This part is the removable left cheek of a robot's turret. It carries the outer ends of the shoulder and of a spring balancer. Axes: x forward from the turning axis, z up from the floor, y left.

- Joint: the turret's face at y = 262; eight M12 screws come from inside at z = 422, x = −238, −208, −118, −82, −47, 47, 97, 125. Two 12 mm dowels at x = −163 and 155, same height. Deck top at z = 365.
- Shoulder pin: 80 mm bore at (305, 740), ten M10 on 124 mm, 160 mm cap, up to 31 kN.
- Balancer pin: 60 mm bore at (−450, 740), ten M8 on 96 mm, 122 mm cap, 11 kN.
- Both caps seat at y = 290.

Moving parts come to y = 258 inside. The arm sweeps above z = 870 and ahead of x = 490. Yearly need: 1,500.

Two bores 755 mm apart and a long foot call for a wide plate with local thickness, which a sand casting gives without welding. I choose ductile iron for stiffness under the 31 kN at the shoulder.

The plate is 28 mm thick at the bores and 26 mm at the foot. A 12 mm deep pocket in the inner face leaves a 14 mm wall between them and saves weight. Drafted rounds carry the pin caps, and the inner face and both cap seats are milled so that the bores stand square to the joint.

The M12 threads are in this plate, as the screws come from inside. One dowel gets a reamed hole. The other gets a 12.04 × 13 mm slot that points at it, so scatter in the 318 mm spacing can't jam the joint. The lower edge stands 4 mm above the deck, at z = 369. Both faces stay as cast and can each stray by about 1 mm, which leaves at least 2 mm. With a gap of only 1 mm they could overlap by 1 mm and keep the plate off its dowels. Two windows go through the plate, and extra bosses and pads carry M10 threads.

CAD program (build123d, mm):

```python
"""Side plate."""

import math
from typing import NamedTuple
from build123d import *

SHOULDER_X, SHOULDER_Z = 305, 740
DRAFT = 1.5
STOCK = 3
LEAD_IN = 0.8
SLIP = 0.04
PITCH = {3: 0.5, 4: 0.7, 5: 0.8, 6: 1, 8: 1.25, 10: 1.5, 12: 1.75, 16: 2}
CLEARANCE = {3: 3.4, 4: 4.5, 5: 5.5, 6: 6.6, 8: 9, 10: 11, 12: 13.5, 16: 17.5}
COUNTERBORE = {4: 8, 5: 10, 6: 11, 8: 15, 10: 18, 12: 20, 16: 26}
FLAT_CORNER = 16
DOWEL = (12, 24)
DOWEL_SLOT = (DOWEL[0] + SLIP, DOWEL[0] + 1)


def right(y, x=0, z=0):
    return Plane((x, y, z), (1, 0, 0), (0, -1, 0))


def left(y, x=0, z=0):
    return Plane((x, y, z), (1, 0, 0), (0, 1, 0))


def polar(radius, angle):
    return radius * math.cos(math.radians(angle)), radius * math.sin(math.radians(angle))


def circle(d, count, start=0):
    return [polar(d / 2, start + 360 * k / count) for k in range(count)]


def flipped(points):
    """The same points, for a face that looks down, left or to the rear."""
    return [(u, -v, *rest) for u, v, *rest in points]


class Seat(NamedTuple):
    """A round face on `floor`, cut from `rise` above it. A fit has a finished wall and a lead-in; `keep` is a spigot left standing."""

    name: str
    floor: Plane
    d: float
    rise: float = STOCK + 1
    fit: bool = False
    keep: float = 0


class Flat(NamedTuple):
    """A face on `floor` within a convex outline."""

    name: str
    floor: Plane
    outline: list
    rise: float = STOCK + 1
    corner: float = FLAT_CORNER


class Undercut(NamedTuple):
    """A circlip's groove in a bore."""

    name: str
    floor: Plane
    d: float
    rise: float


CORD_WIDTH = 3.175
CORD_DEPTH = 1.9


class Channel(NamedTuple):
    """A groove in `face` for an O-ring that is laid along the edge of `outline`, and squeezed by a fifth."""

    name: str
    face: Plane
    outline: Face


class Holes(NamedTuple):
    """Holes down from `face`: tapped if they have a pitch, with a counterbore (d, depth) if one is given."""

    name: str
    face: Plane
    points: list
    d: float
    depth: float
    pitch: float = 0
    through: bool = False
    reamed: bool = False
    counterbore: tuple = ()

    @property
    def drill_d(self):
        return round(self.d - self.pitch - 0.3 * self.reamed + 0.01, 1)

    @property
    def drill_depth(self):
        return self.depth if self.through else self.depth + 2 * self.pitch + 2 * self.reamed


class Slot(NamedTuple):
    """A milled slot with round ends, along x of `face`."""

    name: str
    face: Plane
    width: float
    length: float
    depth: float


def rectangle(length, width):
    return [(length / 2, width / 2), (-length / 2, width / 2), (-length / 2, -width / 2), (length / 2, -width / 2)]


def tapped(name, face, points, m, depth, through=False):
    return Holes(name, face, points, m, depth, PITCH[m], through)


def hole_and_slot(face, near, far):
    """For a piece that goes onto two dowels. The hole locates it; the slot points at the hole, and only keeps the piece from turning."""
    hole, slot, depth = face.from_local_coords(near), face.from_local_coords(far), DOWEL[1] / 2 + 1
    return [Holes("dowel hole", face, [near], DOWEL[0], depth, reamed=True), Slot("dowel slot", Plane(slot, slot - hole, face.z_dir), *DOWEL_SLOT, depth)]


class Bolts(NamedTuple):
    """A pattern of ISO 4762 screws. Its face is the joint face and looks toward the heads, which bear `grip` above it, `sunk` below the surface."""

    points: list
    m: int
    length: float
    grip: float
    sunk: float = 0
    face: Plane = Plane.XY

    def on(self, face):
        return self._replace(face=face)

    def places(self):
        return [self.face.offset(self.grip).location * Pos(*point) for point in self.points]

    def tapped(self, name, through=0):
        depth = through or math.ceil(self.length - self.grip + 2 * PITCH[self.m])
        return tapped(name, self.face, self.points, self.m, depth, bool(through))

    def cleared(self, name):
        top = self.grip + self.sunk
        counterbore = (COUNTERBORE[self.m], self.sunk) if self.sunk else ()
        return Holes(name, self.face.offset(top), self.points, CLEARANCE[self.m], top, through=True, counterbore=counterbore)


def zero_mark(face, point=(0, 0)):
    """One of two dimples, on either side of a joint, that stand in line when the axis is at zero."""
    return Holes("zero mark", face, [point], 3, 2)


def cutters(feature):
    if isinstance(feature, Seat):
        wall, spigot, rise = feature.d / 2, feature.keep / 2, feature.rise
        mouth = [(wall, rise - LEAD_IN), (wall + LEAD_IN, rise)] if feature.fit and not spigot else [(wall, rise)]
        nose = [(spigot - LEAD_IN, rise), (spigot, rise - LEAD_IN)] if feature.fit and spigot else [(spigot, rise)]
        return [revolved([(spigot, 0), (wall, 0), *mouth, *nose], feature.floor)]
    if isinstance(feature, Flat):
        return [prism(contour(feature.outline, feature.corner), feature.floor, feature.rise)]
    if isinstance(feature, Undercut):
        return [prism(disc(feature.d), feature.floor, feature.rise)]
    if isinstance(feature, Channel):
        outer, inner = (feature.outline.outer_wire().offset_2d(side * CORD_WIDTH / 2) for side in (1, -1))
        return [prism(Face(outer, [inner]), feature.face.offset(-CORD_DEPTH), CORD_DEPTH + 0.5)]
    if isinstance(feature, Slot):
        return [prism(stadium(feature.length, feature.width), feature.face.offset(-feature.depth), feature.depth + 0.5)]
    wall, floor = feature.d / 2, -feature.drill_depth - feature.through
    steps = [(wall, 0.5)]
    if feature.counterbore:
        steps = [(feature.counterbore[0] / 2, 0.5), (feature.counterbore[0] / 2, -feature.counterbore[1]), (wall, -feature.counterbore[1])]
    if feature.pitch and not feature.through:
        steps += [(wall, -feature.depth), (feature.drill_d / 2, -feature.depth)]
    if feature.reamed:
        steps += [(wall, floor + 0.5), (feature.drill_d / 2, floor + 0.5)]
    hole = revolved([(0, 0.5), *steps, (steps[-1][0], floor), (0, floor)])
    return [feature.face.location * Pos(*point) * hole for point in feature.points]


def machine(features):
    """Cuts the features into the part that is being built: the faces, then the holes."""
    for holes in (False, True):
        if tools := [tool for feature in features if isinstance(feature, Holes) == holes for tool in cutters(feature)]:
            add(tools, mode=Mode.SUBTRACT)


def contour(points, radius=0):
    """A sketch through the corners (u, v) or (u, v, radius)."""
    if sum(a[0] * b[1] - a[1] * b[0] for a, b in zip(points, [*points[1:], points[0]])) < 0:
        points = points[::-1]
    with BuildSketch() as sketch:
        Polygon(*[p[:2] for p in points], align=None)
        for u, v, *own in points:
            if corner := (own[0] if own else radius):
                fillet(sketch.vertices().sort_by_distance((u, v, 0))[0], corner)
    return sketch.sketch


def disc(d):
    with BuildSketch() as sketch:
        Circle(d / 2)
    return sketch.sketch


def stadium(length, width):
    with BuildSketch() as sketch:
        SlotOverall(length, width)
    return sketch.sketch


def revolved(profile, plane=Plane.XY):
    """A solid of revolution about the plane's normal, from corners (radius, height) or (radius, height, fillet)."""
    with BuildPart() as solid:
        revolve(Plane.XZ * contour(profile), Axis.Z)
    return solid.part.moved(plane.location)


def drafted(outline, parting, ahead, behind=0, edge=0, draft=DRAFT):
    """The outline drawn out from the parting plane with draft, ahead of it and behind it, its far edges rounded."""
    with BuildPart() as slab:
        for height, way in ((ahead, 1), (behind, -1)):
            if height:
                with BuildPart(mode=Mode.PRIVATE) as half:
                    extrude(outline, height, (0, 0, 1), taper=draft)
                    if edge:
                        fillet(half.edges().group_by(Axis.Z)[-1], edge)
                add(half.part if way > 0 else half.part.mirror(Plane.XY))
    return slab.part.moved(parting.location)


def prism(outline, plane, height):
    with BuildPart() as solid:
        extrude(plane * outline, height, plane.z_dir)
    return solid.part


def cut(*solids):
    for solid in solids:
        add(solid, mode=Mode.SUBTRACT)


DECK_TOP = 365
DECK_GAP = 4  # under the plate's lower edge: it and the deck stay as cast, and can each stray by 1 mm
SHOULDER, TRUNNION = (SHOULDER_X, SHOULDER_Z), (-450, SHOULDER_Z)
BALANCER_Y, BALANCER_HALF, TRUNNION_GAP, PLATE_THICKNESS = 100, 158, 4, 28
PLATE_Y = BALANCER_Y + BALANCER_HALF + TRUNNION_GAP
UPSTAND_Y = 228
PLATE_SCREW_Z = 422
PLATE_SCREWS = Bolts([(x, PLATE_SCREW_Z) for x in (-238, -208, -118, -82, -47, 47, 97, 125)], 12, 50, PLATE_Y - UPSTAND_Y, face=right(PLATE_Y))
PLATE_DOWELS = [(-163, PLATE_SCREW_Z), (155, PLATE_SCREW_Z)]
TRUNNION_PILOT, TRUNNION_CAP, TRUNNION_FLANGE = 60, 122, 12
TRUNNION_SCREWS = Bolts(circle(96, 10), 8, 30, TRUNNION_FLANGE)
LEFT_TRUNNION = left(PLATE_Y + PLATE_THICKNESS, *TRUNNION)
LEFT_TRUNNION_SCREWS = TRUNNION_SCREWS.on(LEFT_TRUNNION)
SIDE_PLATE = [(-280, DECK_TOP + DECK_GAP, 6), (183, DECK_TOP + DECK_GAP, 6), (187, 485, 60), (282, 577, 100), (430, 767, 82), (258, 857, 80), (-262, 855, 200), (-583, 769, 63), (-282, 517, 50)]
PLATE_POCKET = [(-250, 445), (40, 445), (10, 690), (-10, 825), (-250, 825), (-360, 790), (-360, 650), (-250, 545)]
PLATE_PARTING, PLATE_OUTSIDE = PLATE_Y + 12, PLATE_Y + PLATE_THICKNESS - 2
PLATE_FACE = left(PLATE_Y + PLATE_THICKNESS + STOCK)  # of its pads and bosses
PLATE_PADS, PLATE_BOSSES = [(-40, 772), (-303, 772)], [(90, 688), (107, 645), (72, 535), (72, 425)]
PIVOT_FACE, PIVOT_PILOT, PIVOT_CAP = left(PLATE_Y + PLATE_THICKNESS, *SHOULDER), 80, 160
PIVOT_SCREWS = Bolts(circle(124, 10), 10, 25, 7, 10, PIVOT_FACE)
CRANK = (-245, 0)
J2_MARK = (-105, 130)


def side_plate_casting():
    parting, proud = right(PLATE_PARTING), PLATE_FACE.origin.Y - PLATE_PARTING
    with BuildPart() as plate:
        add(drafted(contour(SIDE_PLATE), parting, 0, PLATE_OUTSIDE - PLATE_PARTING, edge=6))
        add(drafted(contour(SIDE_PLATE), parting, PLATE_PARTING - PLATE_Y + STOCK))
        cut(drafted(contour(PLATE_POCKET, 30), right(PLATE_Y - STOCK), 0, PLATE_PARTING - PLATE_Y + STOCK, edge=5, draft=5))
        for at, d in ((SHOULDER, PIVOT_CAP), (TRUNNION, TRUNNION_CAP), *[(boss, 32) for boss in PLATE_BOSSES]):
            add(drafted(disc(d), right(PLATE_PARTING, *at), 0, proud))
        for at in PLATE_PADS:
            add(drafted(contour(rectangle(70, 110), 10), right(PLATE_PARTING, *at), 0, proud))
        for outline, at in ((contour(rectangle(112, 160), 54), (166, 712)), (disc(72), (SHOULDER_X + CRANK[0], SHOULDER_Z)), (disc(PIVOT_PILOT - 8), SHOULDER), (disc(TRUNNION_PILOT - 8), TRUNNION)):
            cut(drafted(outline, right(PLATE_Y - 4, *at), 0, 16), drafted(outline, right(PLATE_PARTING + 20, *at), 20, draft=1.2))
    return plate.part


SIDE_PLATE_CUTS = [
    Flat("inner face", right(PLATE_Y, -70, 611), rectangle(980, 510)),
    PLATE_SCREWS.tapped("foot screws"),
    *hole_and_slot(right(PLATE_Y), *reversed(PLATE_DOWELS)),
    *[Seat("cap face", face, cap + 10) for face, cap in ((PIVOT_FACE, PIVOT_CAP), (LEFT_TRUNNION, TRUNNION_CAP))],
    *[Seat("pin bore", face.offset(-PLATE_THICKNESS - 0.5), d, PLATE_THICKNESS + 0.5, fit=True) for face, d in ((PIVOT_FACE, PIVOT_PILOT), (LEFT_TRUNNION, TRUNNION_PILOT))],
    PIVOT_SCREWS.tapped("pivot screws", PLATE_THICKNESS),
    LEFT_TRUNNION_SCREWS.tapped("trunnion screws", PLATE_THICKNESS),
    tapped("boss holes", PLATE_FACE, flipped(PLATE_BOSSES), 10, PLATE_THICKNESS + STOCK, through=True),
    tapped("pad holes", PLATE_FACE, flipped([(x, z + step) for x, z in PLATE_PADS for step in (-28, 28)]), 10, PLATE_THICKNESS + STOCK, through=True),
    tapped("accessory hole", left(PLATE_OUTSIDE), flipped([(110, 466)]), 8, 14),
    zero_mark(left(PLATE_OUTSIDE, SHOULDER_X + J2_MARK[0], 842)),
]
blank = side_plate_casting()
features = SIDE_PLATE_CUTS

with BuildPart() as piece:
    add(blank)
    machine(features)

result = piece.part
```
